The floor of a delivery robot's goods bay stands 36 mm above a deck, on five supports that leave room for the door's arms to sweep between the two sheets. Both sheets are 3 mm thick, with 4.5 mm holes for M4 × 10 screws that come from below and from above; the arms pass no nearer than 25 mm from a support's axis. Together the supports carry 10 kg of goods and a 100 N push of a hand, which may for a moment rest on one of them, and at five to a robot 10,000 are needed a year.

A plain pillar, screwed at both ends, does this with the fewest operations: it is turned from aluminium bar, faced to 36 mm, drilled and tapped.

- The diameter is 10 mm. That leaves 3 mm of metal round the M4 thread and a flat shoulder under each sheet, and stays far from the arms.
- The threads are 10 mm deep. A 10 mm screw through a 3 mm sheet enters 7 mm, so it never bottoms, and 7 mm is ample for M4 in this alloy.
- Goods and hand make about 200 N. Over the 66 mm² left round the thread that is 3 MPa, so strength doesn't set the size.
- Both ends are alike, with 0.5 mm chamfers, so the pillar can't be fitted the wrong way round.

The part in build123d (millimetres):

```python
"""Bay spacer."""

import math
from build123d import *

CUT = Mode.SUBTRACT
FOOT = (Align.CENTER, Align.CENTER, Align.MIN)


def turned(profile, plane=Plane.XY):
    """A solid of revolution about the plane's normal, from (radius, height) corners."""
    return plane * Solid.revolve(Face(Wire.make_polygon([(r, 0, z) for r, z in profile])), 360, Axis.Z)


PIVOT_L = 36


def pillar(d, length, thread, deep, edge=0.5):
    """A turned spacer along z, tapped at both ends."""
    with BuildPart() as part:
        Cylinder(d / 2, length, align=FOOT)
        chamfer(part.edges().filter_by(GeomType.CIRCLE), edge)
        add([tapped(thread, deep), Pos(0, 0, length) * Rot(180, 0, 0) * tapped(thread, deep)], mode=CUT)
    return part.part


PITCH = {3: 0.5, 4: 0.7, 5: 0.8, 6: 1, 8: 1.25, 10: 1.5}
TAP_DRILL = {3: 2.5, 4: 3.3, 5: 4.2, 6: 5, 8: 6.8}


def tapped(d, deep):
    """A blind tapped hole up from z = 0: lead-in, thread, and the drill's run-on."""
    core, end = TAP_DRILL[d] / 2, deep + 3 * PITCH[d]
    return turned([(0, 0), (d / 2 + 0.3, 0), (d / 2, 0.3), (d / 2, deep), (core, deep), (core, end), (0, end + core * math.tan(math.radians(20)))])


BAY_SPACER = (10, PIVOT_L, 4, 10)

result = pillar(*BAY_SPACER)
```
